On each loading head an air cylinder drives a slide along a beam, and a shock absorber at the beam's inner end must stop it. Design what holds the absorber.

Measure from the beam's back face and its mid-height. The beam's end is 15 mm thick and 50 high, with two M5 threads, 10.5 mm deep, 7.5 mm from the back and 13 mm above and below the middle. The absorber's axis runs parallel to the beam, 33 mm from the back and 13 mm below the middle. Its body is threaded M8 x 1 and has a lock nut; turning it sets the slide's end position.

About 1 kg arrives at 0.3 m/s, and the cylinder then keeps pushing with 100 N, away from the beam. A moving plate sweeps past 51 mm from the beam's back. 36 a year, two-shift duty.

A flat block across the beam's end reaches both the M5 threads and the absorber, so no bracket or weld is needed. It is milled from 6061-T6 flat bar and anodised.

The block is 12 mm thick, 50 high like the beam, and 43 deep. That leaves 10 mm of metal beyond the absorber's axis and 8 mm of air to the passing plate.

The absorber screws straight into an M8 x 1 thread through the block. Twelve turns hold it firmly, and the lock nut keeps the setting.

The push tries to lever the block off about its back edge: 100 x 33 / 7.5 = 440 N. Nearly all of it falls on the lower screw, which is level with the absorber, and it is still small for an M5. Across its two screw holes the block bends with 100 x 25.5 = 2,550 N mm. Over 940 mm³ that is 2.7 MPa, so thickness serves the thread rather than strength.

The model, in CadQuery:

```python
"""Stop block."""

import cadquery as cq

CLEARANCE = {3: 3.4, 4: 4.5, 5: 5.5, 6: 6.6, 8: 9, 10: 11, 12: 13.5}

GUIDE_H = 13
PLATE_T, BLOCK_T = 10, 12
GRIP_T = 24
LIFT_PLATE_Y = -GRIP_T / 2 - PLATE_T
SADDLE_Y = LIFT_PLATE_Y - GUIDE_H - PLATE_T
BEAM_T = 15
BEAM_H = 50
BEAM_Y = SADDLE_Y - GUIDE_H - BEAM_T
END_SCREWS = (-26 / 2, 26 / 2)
ABSORBER_DROP = 13

DRIVE_LINE = SADDLE_Y + PLATE_T / 2 - BEAM_Y    # from the beam's back to the transfer cylinder

result = (
    cq.Workplane("XY")
    .box(BLOCK_T, DRIVE_LINE + 10, BEAM_H, centered=(False, False, True))
    .faces(">X")
    .workplane(origin=(0, 0, 0))
    .pushPoints([(BEAM_T / 2, z) for z in END_SCREWS])
    .hole(CLEARANCE[5])
    .pushPoints([(DRIVE_LINE, -ABSORBER_DROP)])
    .hole(8)    # M8 x 1
)
```
